A linear stage needs an upright that holds its motor square to the guide rail, 2,000 times a year. From the middle of the foot's motor-side edge, the motor axis lies 27 mm up, with a 35 mm square face, four M3 threads on a 26 mm square, free for 4.6 mm before they meet the motor's own tie screws, and a pilot 21.96 mm across and 2 mm high; an 8 mm screw runs out of the motor and already carries its nut and carriage when this part goes on. The base offers M3 screws 11.2 mm either side at 4 and 11 mm from that edge and 2.5 mm dowels, standing 3 mm proud, 14.8 mm either side at 7.5 mm; a rail 15 mm wide passes through with its top 9.5 mm up, a sensor needs two M3 threads in the left side at 6 mm, 23 and 31 mm up, and the nut's screw heads must stop against the far face at 15 mm, while a blow at the other end of travel loads the motor axis with 1.2 kN.

The nut and carriage are already on the screw, so the part can't be threaded over it. I keep the top closed and open a passage 10 mm wide from the rail's window up into the bore. The bracket is then lowered over the 8 mm screw and slid on to the pilot.

It is milled from 6061-T6 bar, 35 x 15 x 44.5 mm, and anodised. The pilot bore, the motor face, the foot and its dowel holes are cut in one clamping on a four-axis mill, so the foot and the dowels carry that squareness to the rail.

The window is 15.2 mm wide and 10 mm high and leaves two legs 9.9 mm wide. The 1.2 kN blow bends them with 1.2 × 27 = 32 N m, which is about 47 MPa at the drilled foot, far below yield.

The motor screws sit in counterbores 4.3 mm deep, so their heads stay clear of the face that stops the nut.

The part in CadQuery (millimetres):

```python
"""Motor bracket. Origin: the middle of its foot's edge on the motor side."""

import math
import cadquery as cq

WIDTH = 35  # base, bracket and motor
AXIS_Z = 35  # screw axis above the base's underside
EDGE = 0.3  # chamfer on machined edges
PITCH = {1.6: 0.35, 2: 0.4, 3: 0.5}  # ISO metric coarse
DRILL_POINT = 118
CLEAR_M3 = 3.4
SINK_M3 = 6
DOWEL_D = 2.5
DOWEL_FREE = DOWEL_D + 0.01
DOWEL_DRILL, DOWEL_DEPTH, REAMER_SHORT = 2.3, 3.3, 0.5
RAIL_W = 15
BASE_T = 8
UPRIGHT_X, DOWEL_X = 11.2, 14.8  # screws and dowels under both legs
BOLT_SQUARE = 26
PILOT_D = 22
BOLTS = [(i * BOLT_SQUARE / 2, j * BOLT_SQUARE / 2) for i, j in ((1, 1), (-1, 1), (-1, -1), (1, -1))]
BRACKET_T, BRACKET_R = 15, 1.5
BRACKET_H = AXIS_Z + WIDTH / 2 - BASE_T
WINDOW_W, WINDOW_H = RAIL_W + 0.2, 10  # the two legs straddle the rail without touching it
PASSAGE_W = 10  # from the window up into the bore: the bracket is lowered over the screw of the finished motor
BRACKET_SCREWS = [(side * UPRIGHT_X, y) for y in (4, 11) for side in (-1, 1)]  # from below
BRACKET_DOWELS = [(side * DOWEL_X, BRACKET_T / 2) for side in (-1, 1)]  # square the motor to the rail within 0.5 mrad
BRACKET_THREAD = 6.5
MOTOR_SINK = 4.3  # M3x14 screws then reach 3.3 into the motor, 1.3 short of its tie screws
SENSOR_PITCH = 8
SENSOR_Y = 6  # its screws, from the motor's face


def facing(origin, way):
    """A place whose z axis points the given way; its x axis is x, or y where z lies across the stage."""
    return cq.Location(cq.Plane(origin, (0, 1, 0) if way[0] else (1, 0, 0), way))


DOWN = (0, 0, -1)
AHEAD = (0, 1, 0)
BACK = (0, -1, 0)
LEFT = (-1, 0, 0)


def turned(*half_section):
    """A solid of revolution about z from (radius, z) corners."""
    return cq.Workplane("XZ").polyline(half_section).close().revolve(360, (0, 0, 0), (0, 1, 0)).val()


def drill_point(d):
    return d / 2 / math.tan(math.radians(DRILL_POINT / 2))


def drilled_depth(d, thread):
    """The tap drill's full diameter ends two pitches under the thread."""
    return thread + 2 * PITCH[d]


def blind_thread(d, thread):
    """The room of a countersunk blind tapped hole, from z = 0 down."""
    core, floor, mouth = d - PITCH[d], drilled_depth(d, thread), PITCH[d] / 4
    return turned((0, 0), (d / 2 + mouth, 0), (d / 2, -mouth), (d / 2, -thread), (core / 2, -thread), (core / 2, -floor), (0, -floor - drill_point(core)))


def seat(d, depth, lead_in=EDGE):
    """The room of a bore with a lead-in, from z = 0 down."""
    return turned((0, 0), (d / 2 + lead_in, 0), (d / 2, -lead_in), (d / 2, -depth), (0, -depth))


def dowel_hole(d):
    """The room of a blind reamed hole, from z = 0 down."""
    core, floor = DOWEL_DRILL / 2, DOWEL_DEPTH + REAMER_SHORT
    return turned((0, 0), (d / 2 + EDGE, 0), (d / 2, -EDGE), (d / 2, -DOWEL_DEPTH), (core, -DOWEL_DEPTH), (core, -floor), (0, -floor - drill_point(DOWEL_DRILL)))


centre = AXIS_Z - BASE_T
bracket = (
    cq.Workplane("XY")
    .box(WIDTH, BRACKET_T, BRACKET_H, centered=(True, False, False))
    .edges("|Y and >Z")
    .fillet(BRACKET_R)
    .faces("|Y")
    .edges()
    .chamfer(EDGE)
    .cut(cq.Workplane("XY").box(WINDOW_W, BRACKET_T, WINDOW_H, centered=(True, False, False)))
    .cut(cq.Workplane("XY").box(PASSAGE_W, BRACKET_T, centre, centered=(True, False, False)))
    .cut(seat(PILOT_D, BRACKET_T).moved(facing((0, 0, centre), BACK)))
    .cut(seat(PILOT_D, BRACKET_T).moved(facing((0, BRACKET_T, centre), AHEAD)))
    .copyWorkplane(cq.Workplane("ZX", origin=(0, BRACKET_T, centre)))
    .pushPoints(BOLTS)
    .cboreHole(CLEAR_M3, SINK_M3, MOTOR_SINK)
)
for x, y in BRACKET_SCREWS:
    bracket = bracket.cut(blind_thread(3, BRACKET_THREAD).moved(facing((x, y, 0), DOWN)))
for x, y in BRACKET_DOWELS:
    bracket = bracket.cut(dowel_hole(DOWEL_FREE).moved(facing((x, y, 0), DOWN)))
for side in (-1, 1):
    place = facing((-WIDTH / 2, SENSOR_Y, centre + side * SENSOR_PITCH / 2), LEFT)
    bracket = bracket.cut(seat(3, WIDTH / 2, PITCH[3] / 4).moved(place))  # M3, through into the bore

result = bracket
```
